This fixed ring works with a smooth spinning sleeve to drag gas downward in a vacuum pump. Zero is its seat on the base.

- Base: a 65.95 mm register rises to 1.5 mm.
- Housing: 70 mm bore round the ring.
- Sleeve: 60 mm diameter, from 2.5 to 32.5 mm, with its hub's rim up to 33.5 mm. It turns anticlockwise seen from the inlet at 90,000 rpm and grows 0.025 mm in radius.
- Above: a split blade ring, 68.2 mm across and 0.5 mm thick, rests at 35.5 mm. The next spacer's 68.4 mm skirt hangs 1 mm below that level.
- Vent: air enters through the housing at 12 mm and must reach the drag passage.

Gas creeping up behind the ring must not reach the blades above. Outlet pressure is below 4 mbar; a spring clamps the stack with 160 N. Make 1,500 a year.

The sleeve's surface runs at π x 0.060 x 1,500 = 283 m/s. Six left-hand grooves turn that motion downward. They are 5 mm wide along the axis and 1.4 mm deep, on a 48 mm lead, with 3 mm lands between.

The 60.5 mm bore leaves 0.25 mm round the sleeve, or about 0.22 mm at speed. Both ends open to 66 mm, wider than the groove floors, so the chasing tool runs out freely. The lower opening also centres the ring on the base.

Two shallow outside galleries, each 5 mm wide, handle gas behind the ring. The lower one leads vent air through a 3 mm hole into a groove. The upper one returns creeping gas through six 4 mm holes near the drag inlet.

Turned 6061-T6 cuts cleanly and needs no coating here. A 68.35 mm spigot at the top centres the next spacer.

CAD program (CadQuery, mm):

```python
"""Outer drag stator. Left-hand grooves lead the gas down the sleeve's outside."""

import cadquery as cq

EDGE = 0.2  # broken edges
SLIP = 0.05
THROAT_D = 66
STACK_BORE = 70
SPIGOT_TOP = 46.5
VENT_Z = 58.5
VENT_BORE = 3
WEB_TOP = 80
SLEEVE_D = 60
SLEEVE_Z = 49
OUTER_GAP = 0.25
DRAG_LEAD = 48
DRAG_STARTS = 6
DRAG_W = 5
OUTER_DEPTH = 1.4
OUTER_BORE = SLEEVE_D + 2 * OUTER_GAP
GALLERY_D, GALLERY_W = 68, 5  # leads the vent gas round the outer drag stator
DRAIN_Z, DRAIN_D = 77, 4  # a second gallery returns the gas that creeps up behind the stator to the drag stage's inlet
LOW_Z = 82
NEST_D = 68.4
NEST_H = 1.2
NEST_EDGE = 0.1
LENGTH = LOW_Z - SPIGOT_TOP


def drag_groove(d, bore, length, lefthand):
    """One helical channel that runs out at both ends of a stator."""
    low = -DRAG_W - 1
    helix = cq.Wire.makeHelix(DRAG_LEAD, length + DRAG_W + 2, d / 2, center=cq.Vector(0, 0, low), lefthand=lefthand)
    return (
        cq.Workplane("XZ")
        .polyline([(bore / 2, low), (d / 2, low), (d / 2, low + DRAG_W), (bore / 2, low + DRAG_W)])
        .close()
        .sweep(cq.Workplane(obj=helix), isFrenet=True)
    )


def gallery_hole(z, d):
    """A hole that opens into the middle of a groove."""
    angle = -360 * (z - SPIGOT_TOP + DRAG_W / 2 + 1) / DRAG_LEAD
    return (
        cq.Workplane("YZ", origin=(GALLERY_D / 2, 0, z - SPIGOT_TOP))
        .circle(d / 2)
        .extrude(-GALLERY_W)
        .rotate((0, 0, 0), (0, 0, 1), angle)
    )


outer_r = (STACK_BORE - SLIP) / 2
nest_r = (NEST_D - SLIP) / 2
nest_z = LENGTH - NEST_H
stator = (
    cq.Workplane("XZ")
    .polyline([
        # outside
        (outer_r - EDGE, 0),
        (outer_r, EDGE),
        (outer_r, nest_z - EDGE),
        (outer_r - EDGE, nest_z),
        (nest_r, nest_z),
        (nest_r, LENGTH - NEST_EDGE),
        (nest_r - NEST_EDGE, LENGTH),
        # bore
        (THROAT_D / 2, LENGTH),
        (THROAT_D / 2, WEB_TOP - SPIGOT_TOP),
        (OUTER_BORE / 2, WEB_TOP - SPIGOT_TOP),
        (OUTER_BORE / 2, SLEEVE_Z - SPIGOT_TOP),
        (THROAT_D / 2, SLEEVE_Z - SPIGOT_TOP),
        (THROAT_D / 2, EDGE),
        (THROAT_D / 2 + EDGE, 0),
    ])
    .close()
    .revolve(360, (0, 0), (0, 1))
)

for z in (VENT_Z, DRAIN_Z):
    gallery = (
        cq.Workplane("XY", origin=(0, 0, z - SPIGOT_TOP - GALLERY_W / 2))
        .circle(STACK_BORE / 2)
        .circle(GALLERY_D / 2)
        .extrude(GALLERY_W)
    )
    stator = stator.cut(gallery)

groove = drag_groove(OUTER_BORE + 2 * OUTER_DEPTH, OUTER_BORE - 1, LENGTH, True)
drain = gallery_hole(DRAIN_Z, DRAIN_D)
for tool in (groove, drain):
    for i in range(DRAG_STARTS):
        stator = stator.cut(tool.rotate((0, 0, 0), (0, 0, 1), i * 360 / DRAG_STARTS))
stator = stator.cut(gallery_hole(VENT_Z, VENT_BORE))

result = stator
```
